- Lower leg of a walking robot: it carries a rubber foot at the end of a metal hub.
- Upper end: it butts on the hub's shoulder. Below the shoulder is a spigot, 10.8 mm across and 13 mm long, with an M2.5 thread in one side 7.5 mm down.
- Lower end: the foot's bore is 12.2 mm and should be stretched by about 0.5 mm. The bottom of that bore is 76.2 mm below the shoulder.
- Load: 11 N at the sole, 81.2 mm below the shoulder, upward or sideways.
- It swings quickly with every step, so keep it light.
- Visible, handled, used indoors. 1,800 a year.

Light and stiff in every direction means a thin round tube, here in 6061-T6. The foot wants 12.7 mm outside. A wall of 0.85 mm makes the bore 11.0 mm, which slides over the spigot with 0.2 mm to spare.

The weakest section is the cross hole. It is 2.9 mm across, to clear the M2.5 screw, and goes through one wall only, since the thread is in one side. There, 11 N x 73.7 mm on about 69 mm³ gives 12 MPa. Even several times that at the hole's edge is far below the alloy's yield, so a thicker wall would only add weight to swing.

I saw it from the next larger stock tube and turn the outside, which sets the fit in the foot and leaves it bright. It is 76.2 mm long, so it touches shoulder and foot together. The outer edges have 0.3 mm chamfers, so that the end doesn't cut the rubber as it goes in.

The model, in CadQuery:

```python
"""Leg tube."""

import cadquery as cq

CAP_CLEAR = 2.9
EDGE_BREAK = 0.3
CROSS_Z = 7.5
TUBE_D, TUBE_WALL, TUBE_L = 12.7, 0.85, 76.2

tube = (
    cq.Workplane("XY")
    .circle(TUBE_D / 2)
    .extrude(-TUBE_L)
    .edges("%CIRCLE")
    .chamfer(EDGE_BREAK)
    .faces(">Z")
    .workplane(origin=(0, 0, 0))
    .hole(TUBE_D - 2 * TUBE_WALL)
)
cross_hole = (
    cq.Workplane("YZ", origin=(0, 0, -CROSS_Z))
    .circle(CAP_CLEAR / 2)
    .extrude(TUBE_D)
)

result = tube.cut(cross_hole)
```
